Closes the rear of the motor in a robot joint and holds the rotor's second bearing.

- Datum: end face of the motor carrier, plus toward the brake.
- Carrier: aluminium, 93.4 mm outside, 80 mm bore, three M3 threads on an 87 mm circle at 30°, 150° and 270°.
- Bearing 6805 (25 × 37 × 7) lies from −4 to +3 mm. The front bearing fixes the shaft, so this one must be free to shift.
- The windings end at −3.1 mm and leave a 51 mm opening.
- A brake lies flat on the cover and shares its three screws. It reacts 1.5 N m.
- Three spacers at 90°, 210° and 330° on the same circle have M3 studs that reach 5 mm past the brake's plate.
- Rotor speed: 3,000 rpm.
- 60 a year.

The rotor runs true only if the bearing seat is concentric with the carrier's bore. Both the 37 mm seat and the 79.96 mm pilot face the motor, so the lathe cuts them in one clamping. Aluminium 6061 bar suits that and matches the carrier's expansion.

The seat is 7.2 mm deep for a 7 mm bearing. Those 0.2 mm let the outer ring shift as the shaft warms. A lip with a 34 mm bore keeps the ring in.

A 44 mm hub carries the seat down to −4 mm, inside the opening of the windings. The pilot is only 2 mm deep and stays 1.1 mm clear of them.

The flange is 5 mm thick, which gives the spacers' studs their full 5 mm of thread. Three 3.2 mm holes pass the shared screws.

CAD program (build123d, mm):

```python
"""Large bearing cover. The brief's datum, the end face of the motor carrier, lies at Z = 24 here; +Z points toward the brake."""

import math
from types import SimpleNamespace as Sizes
from build123d import *

PILOT_PLAY = 0.04  # off the shaft, on registers
PITCH = {3: 0.5, 4: 0.7, 5: 0.8, 6: 1, 8: 1.25, 10: 1.5, 12: 1.75}
SINK = 0.3  # of countersunk heads under a round face
RUNNING_GAP = 1.5
BAND = 1.5
CAP_ROOF = 3.4
KEYWAY_PLAY, KEYWAY_ROOM = 0.2, 0.5  # of a seam's dowel: across its keyway, and to the keyway's floor and end
BOARD = 1.6
READER = 4
MIDDLE_SPACER = 9
END_PLAY = 0.2  # of a rotor
SPACER_ANGLES = (90, 210, 330)
COVER_SCREW_ANGLES = (30, 150, 270)


def joint(**sizes):
    """A joint module: its axis is Z with the output toward -Z, and its branch points along +X.

    All plugs lie flat on the drive board; each has its bearing and the height of its wires. The two for the tube face inward, the others outward.
    """
    j = Sizes(**sizes)
    j.output = j.front - RUNNING_GAP
    j.neck = j.branch - 2 * BAND
    j.socket_floor = j.branch_face - j.socket_depth
    j.seat = j.gear_flange[1] + j.carrier_flange
    j.notch_r = j.carrier / 2 + j.notch / 5
    j.pin_depth = j.ring_top - j.seat - 4
    j.lead_z = j.stack[1] + j.end_turns / 2
    j.brake_top = j.cover_top + j.brake_plate
    j.reader = j.brake_top + j.lower_spacer
    j.board = j.reader + READER + MIDDLE_SPACER
    j.roof = j.board + BOARD + j.headroom
    j.top = j.roof + CAP_ROOF
    j.cap_post = 2 * j.cap_screw
    j.cap_head = j.cap_foot + j.cap_screw_length - 2 * j.cap_screw
    j.shaft_tip = j.wave[1] - j.wave_nut[1] - 0.5
    j.key_at = j.socket_depth - j.seam_pin[0] / 2 - 1.5
    j.keyway = (j.seam_pin[0] + KEYWAY_PLAY, j.seam_pin[1] + SINK - (j.neck - j.socket) / 2 + KEYWAY_ROOM)
    j.board_name = f"{j.name} drive board"
    return j


LARGE = joint(
    name="Large", barrel=126, front=-61, rim=49, branch=121, branch_face=78, blend=4, cap_edge=9,
    # all that follows lies inside
    room=116, socket=106, socket_depth=14, pocket=98, window=56, ring_top=-34, ring_screw=5, ring_screws=8, ring_screw_length=12,
    gear_size=25, ratio=120, gear_d=110, gear_flange=(-56, -49), gear_body=85, gear_back=-19, gear_out=72, gear_pilot=40, wave=(60, -36, -20),
    gear_circle=102, gear_screw=4, gear_screws=8, gear_screw_length=20, out_circle=56, out_screw=5, out_screw_length=16, web=6.5, dish=76,
    carrier=94, carrier_flange=4, carrier_end=24, spacer_circle=87, bearing=("6805", 25, 37, 7, 28.8), front_bearing=-16, rear_bearing=20, lip=34,
    stator=80, stack=(-3, 17), end_turns=4, gap_d=48, shaft_bore=20, shaft_end=24, shaft_mid=28, collar=32, flat=0.6,
    gear_pin=(4, 14), seam_pin=(6, 10), core=1.7, cores=2, sleeve=(7, 5.6), lead_angle=225, notch=10, bus=2.6, poles=5,
    cover_top=29, cover_hub=44, brake_plate=3, brake_d=72, brake_height=15, cover_screw_length=14, lower_spacer=18, lower_stud=8, headroom=17,
    cap_circle=111, cap_foot=36.5, cap_screw=4, cap_screw_length=50, wave_nut=(34, 5),
    tube=(18, 1.5), encoder_ring=40, board_d=100, board_hole=22, plug_circle=96, peg_holes=[(3, 35.7)],
    plugs={"branch": (24, 2.6), "branch signal": (51, 1.1), "encoder": (70, 1.5), "brake": (108, 1.1), "tube signal": (122, 1.1), "tube": (154, 2.6), "motor": (270, 3.7)},
    rated=87, peak=200, speed=150, watts=500, brake_torque=1.5, grams=dict(fixed=720, output=640, wave=140, stator=420, rotor=130, brake=260, disc=25, hub=25, ring=14, reader=45, nut=16))
DOWN = (0, 0, -1)


def polar(r, angle, z=0):
    return (r * math.cos(math.radians(angle)), r * math.sin(math.radians(angle)), z)


def corners(points):
    """A closed outline as (u, v, radius of the arc that leads there). A point's third number breaks it: a chamfer, or if negative a radius."""
    out = []
    for before, point, after in zip([points[-1], *points], points, [*points[1:], points[0]]):
        here, size = Vector(*point[:2]), point[2] if len(point) > 2 else 0
        if not size:
            out.append((here.X, here.Y, 0))
            continue
        back, on = (Vector(*before[:2]) - here).normalized(), (Vector(*after[:2]) - here).normalized()
        reach = size if size > 0 else -size / math.tan(math.radians(back.get_angle(on)) / 2)
        a, b = here + back * reach, here + on * reach
        out += [(a.X, a.Y, 0), (b.X, b.Y, 0 if size > 0 else math.copysign(size, back.cross(on).Z))]
    return out


def outline(points, plane=Plane.XY):
    """The sketch inside such an outline."""
    path = corners(points)
    with BuildSketch(plane) as sketch:
        with BuildLine():
            for a, b in zip([path[-1], *path], path):
                RadiusArc(a[:2], b[:2], b[2]) if b[2] else Line(a[:2], b[:2])
        make_face()
    return sketch.sketch


def turn(profile, mode=Mode.ADD):
    """Revolves a profile of (radius, z) about Z."""
    revolve(outline(profile, Plane.XZ), Axis.Z, mode=mode)


def drilled(at, along, d, depth, **more):
    return dict(at=tuple(at), along=tuple(along), d=d, depth=depth, **more)


def tapped(at, along, m, deep):
    """A thread of that depth, drilled three pitches further."""
    return drilled(at, along, round(m - PITCH[m] + 0.01, 1), deep + 3 * PITCH[m], tap=m, tap_depth=deep)


def drill(holes):
    """Cuts the holes, each with its thread, countersink and the drill's point."""
    tools = []
    for h in holes:
        r, mouth = h.get("ream", h["d"]) / 2, []
        if "tap" in h:
            mouth = [(h["tap"] / 2, -0.5), (h["tap"] / 2, h["tap_depth"]), (r, h["tap_depth"])]
        elif "countersink" in h:
            mouth = [(h["countersink"] / 2 + 0.5, -0.5), (r, h["countersink"] / 2 - r)]
        side = [(0, -0.5), *(mouth or [(r, -0.5)]), (r, h["depth"]), (0, h["depth"] + 0.6 * r)]
        tool = Solid.revolve(Face(Wire.make_polygon([(u, 0, v) for u, v in side])), 360, Axis.Z)
        tools.append(tool.moved(Location(Plane(h["at"], z_dir=h["along"]))))
    add(tools, mode=Mode.SUBTRACT)


def bearing_cover_profile(j):
    _, _, outside, width, _ = j.bearing
    pilot, step, floor = (j.stator - PILOT_PLAY) / 2, j.carrier_end - 2, j.rear_bearing + width + END_PLAY
    return [(outside / 2, j.rear_bearing, 0.4), (j.cover_hub / 2, j.rear_bearing, 0.3), (j.cover_hub / 2, step), (pilot, step, 0.4), (pilot, j.carrier_end),
            (j.carrier / 2 - 0.3, j.carrier_end), (j.carrier / 2 - 0.3, j.cover_top, 0.3), (j.lip / 2, j.cover_top, 0.3), (j.lip / 2, floor), (outside / 2, floor)]


def stack_holes(j, z, deep, angles=SPACER_ANGLES + COVER_SCREW_ANGLES):
    return [drilled(polar(j.spacer_circle / 2, a, z), DOWN, 3.2, deep) for a in angles]


def bearing_cover_holes(j):
    thickness = j.cover_top - j.carrier_end
    return stack_holes(j, j.cover_top, thickness + 0.2, COVER_SCREW_ANGLES) + [tapped(polar(j.spacer_circle / 2, a, j.cover_top), DOWN, 3, thickness + 1.5) for a in SPACER_ANGLES]


j = LARGE
profile = bearing_cover_profile(j)
holes = bearing_cover_holes(j)

with BuildPart() as piece:
    turn(profile)
    if holes:
        drill(holes)

result = piece.part
```
